- Holds the microphone of a voice recording toy, in the same hard shell as a loudspeaker and a gear motor. It should keep their rattle out of the recording.
- Microphone: a round capsule 4.0 mm across and 1.5 mm thick. Sound enters its front; wires leave its back.
- Pocket in the shell: 5.4 mm across and 2.4 mm deep. Its floor is a ledge round a sound passage about 3.6 mm across.
- Datum: that ledge. The capsule's back should end flush with the pocket's mouth, at 2.4 mm.
- Pushed in by hand, without glue, and held by its own grip.
- Room temperature; 200,000 a year.

Soft material all round the capsule is what the job needs, so I choose silicone, pressed in a closed mould. It stays soft and keeps its squeeze for years.

The gap between capsule and pocket is 0.7 mm. The sleeve's wall is 0.9 mm, made up of a 5.6 mm outside and a 3.8 mm bore, so it is squeezed by about a fifth. That holds both pieces without glue and seals the side against sound from inside the shell.

In front, a 0.9 mm lip lies between capsule and ledge, so the two never touch. A 2.4 mm hole through it lets the voice in and still leaves the lip wide enough to cover the ledge. The front edge has a 0.3 mm chamfer to start it into the pocket.

CAD program (build123d, mm):

```python
"""Microphone sleeve."""

from build123d import *

MIC_D = 4.0
MIC_T = 1.5
SLEEVE_D = 5.6
SLEEVE_LIP = 0.9
ABOVE = (Align.CENTER, Align.CENTER, Align.MIN)

with BuildPart() as part:
    Cylinder(SLEEVE_D / 2, SLEEVE_LIP + MIC_T, align=ABOVE)
    chamfer(part.edges().sort_by(Axis.Z)[0], 0.3)
    Cylinder(1.2, SLEEVE_LIP, align=ABOVE, mode=Mode.SUBTRACT)
    with Locations((0, 0, SLEEVE_LIP)):
        Cylinder(MIC_D / 2 - 0.1, MIC_T, align=ABOVE, mode=Mode.SUBTRACT)

result = part.part
```
